Two 25 mm tubes of a camera gimbal meet at a right angle in a plastic corner block, 34 mm thick. They are glued in, 47 mm deep, but the glue must not be all that holds a camera over people's heads. One plate goes on each side of the block, so two a year.

Datum: where the tube axes cross, tubes along +x and +y. The block reaches from −22 to 60 mm both ways, with its outer corner cut off at 45°. M3 bolts cross block and tubes at (22, 0), (50, 0), (0, 22) and (0, 50). Others pass beside the tubes at (50, −17), (−17, 50) and (22, 22). An 8 mm hole through the block at (2, 2) is a spare way out for the leads in the tubes.

A hard landing tries to open or close the corner with 48 N m, in the plane of the tubes. Outdoor use, and it hangs from a gimbal, so keep it light.

If the glue lets go, the block's sockets still take the moment, at about 5 MPa on the plastic, and the bolts keep the tubes from sliding out or turning. The plates are sized for worse, as if the bolts through each tube carried all of it as a couple. They are 28 mm apart: 48 N m / 28 mm = 1.7 kN, half of it in each plate. On a 3 mm bolt in 2 mm sheet that is about 143 MPa of bearing pressure, which 5052-H32 stands. The bolts themselves would not: 857 N over the 6 mm from tube wall to plate is 5.1 N m, and a 3 mm bolt of class 8.8 gives way at 2.9 N m. So a cracked block must be replaced before the next flight. The bolt holes, not bending, set the thickness: across the corner the plate is nearly 80 mm deep and sees little stress.

The outline follows the block, including its cut-off outer corner, so the plate supports every bolt head and nothing sticks out. A straight edge across the inside of the corner ties both arms together and gives the bolt at (22, 22) metal all round. An 8 mm hole lies near the crossing of the axes. The plate is flat and the same from either face, so it is simply laser-cut, and anodised black.

CAD program (build123d, mm):

```python
"""Rear corner plate, drawn from z = 0; on the block its inner face lies 17 mm from the tube axes."""

from build123d import *

DECK_T = 2
M3_CLEAR = 3.4
ELBOW_LEAD_D = 8
ELBOW_IN = 60
ELBOW_OUT = -22
ELBOW_HEEL = -6
ELBOW_LEAD = (2, 2)
ELBOW_PINS, ELBOW_BOLT = (22, 50), -17  # bolts through plates, block and tube; bolts beside the tube
REAR_ELBOW = (ELBOW_IN, [*[(0, y) for y in ELBOW_PINS], (ELBOW_BOLT, ELBOW_PINS[1])])
ELBOW_BOLTS = [*[(x, 0) for x in ELBOW_PINS], (ELBOW_PINS[1], ELBOW_BOLT), (22, 22)]


def elbow_plan(length, bolts):
    """The corner of two tubes along x and y."""
    with BuildSketch() as plan:
        Polygon((ELBOW_OUT, ELBOW_HEEL), (ELBOW_HEEL, ELBOW_OUT), (ELBOW_IN, ELBOW_OUT), (ELBOW_IN, 24), (24, length), (ELBOW_OUT, length), align=None)
        fillet([v for v in plan.vertices() if max(v.X, v.Y) > 0], 3)
        with Locations(*ELBOW_BOLTS, *bolts):
            Circle(M3_CLEAR / 2, mode=Mode.SUBTRACT)
        with Locations(ELBOW_LEAD):
            Circle(ELBOW_LEAD_D / 2, mode=Mode.SUBTRACT)  # a lead may leave here
    return plan.sketch


def corner_plate(length, bolts):
    with BuildPart() as piece:
        extrude(elbow_plan(length, bolts), amount=DECK_T)
    return piece.part


result = corner_plate(*REAR_ELBOW)
```
